Leads run through the hollow motors of a camera stabiliser, and turning an axis too far by hand would wind them up. A fixed post beside each motor has to end the travel.
- The motor is 28 mm across and 16 mm long. The post's axis lies 18 mm from the motor's, parallel to it.
- The post stands on the plate that carries the motor's back. That plate is 2 or 4 mm thick, with a 3.4 mm hole for an M3 × 8 screw from behind.
- The turning part starts level with the motor's far face. Its lugs are at least 3 mm thick, and the room beyond them ends 21 mm from the motor's back, where a lead of the camera's passes.
- The motor can push with 0.1 N·m.
- Both directions must be stopped, whichever way the post is screwed in.
- 600 a year.

A round post meets a lug the same way from either side and however it is turned, so it needs no alignment. I turn it from 6 mm bar in 6061. With its axis at 18 mm, that leaves 1 mm to the motor's side.

It is 19 mm long: 16 mm past the motor and 3 mm over the lugs, so it covers the thinnest of them fully and stays short of the room's end.

Only the foot is tapped, M3 and 8 mm deep. The screw reaches 6 mm in through the thin plate and 4 mm through the thick one.

The motor pushes with 0.1 / 0.018 = 5.6 N near the tip. That gives 5.6 × 17.5 = 98 N·mm at the foot, or 98 / 19.9 = 5 MPa. The rest is reserve for a careless hand.

The part in build123d (millimetres):

```python
"""Stop post."""

from math import radians, tan
from build123d import *

LEAD_IN = 0.3
PITCH = {2: 0.4, 2.5: 0.45, 3: 0.5, 4: 0.7}
STANDOFF_D = 6
STANDOFF_THREAD = 8
SERVO_L = 16
CRADLE_T = 3
STOP_L = SERVO_L + CRADLE_T
UP = (Align.CENTER, Align.CENTER, Align.MIN)
FLIP = Rot(180, 0, 0)


def tapped_hole(d, thread, drilled):
    """From z = 0 down: the thread at its major diameter, and the tap drill's way beyond it."""
    core = (d - PITCH[d]) / 2
    with BuildPart() as part:
        with BuildSketch(Plane.XZ):
            Polygon((0, 0), (0, -drilled - core * tan(radians(20))), (core, -drilled), (core, -thread), (d / 2, -thread), (d / 2, 0), align=None)
        revolve(axis=Axis.Z)
    return part.part


with BuildPart() as part:
    Cylinder(STANDOFF_D / 2, STOP_L, align=UP)
    chamfer(part.edges().filter_by(GeomType.CIRCLE), LEAD_IN)
    with Locations(FLIP):
        add(tapped_hole(3, STANDOFF_THREAD, STANDOFF_THREAD + 1.5), mode=Mode.SUBTRACT)

result = part.part
```
